A harrow couples to a field robot's lower links at two points. At each point a pin passes through a pair of lugs, with the link's ball between them. This is one lug. The datum is the pin's axis.

- Accept a 22 mm pin; the ball is 35 mm wide and the lugs of a pair stand 36 mm apart.
- Weld to the underside of a 60 mm square beam, which is 178 mm above the axis and centred 40 mm behind it.
- Withstand 1.3 kN fore and aft and 0.75 kN vertically at the pin, bumps included.
- Work outdoors in soil and plant remains.
- 8 a year, all alike.

The fore-and-aft force bends the lug like a bracket, hardest at the beam. I put the plate's width in that direction: 50 mm at the weld, which covers the beam's flat side up to its rounded corners. In 8 mm S355 the stress is 1300 N × 178 mm / 3333 mm³ = 69 N/mm², and the vertical force adds about 11.

The plate leans back 40 mm on its way up, since the beam does not stand above the pin. Around the 22.3 mm hole it widens, and its lower corners have a 22 mm radius. At least 15 mm of metal remains round the hole, and no sharp corner is left to catch plants.

The outline is symmetrical through its thickness, so one laser-cut shape serves on either side of a ball.

The part in CadQuery (millimetres):

```python
"""Hitch lug."""

import cadquery as cq

SLIM = 60
PLATE = 8
HITCH_PIN_D = 22
HEAD_Y = 40
BED_Z = 208

top = BED_Z - SLIM / 2

result = (
    cq.Workplane("XY")
    .polyline([(HEAD_Y - 25, top), (-34, -27), (23, -27), (HEAD_Y + 25, top)])
    .close()
    .extrude(PLATE)
    .edges("|Z")
    .edges("<Y")
    .fillet(22)
    .faces(">Z")
    .workplane(origin=(0, 0, 0))
    .hole(HITCH_PIN_D + 0.3)
)
```
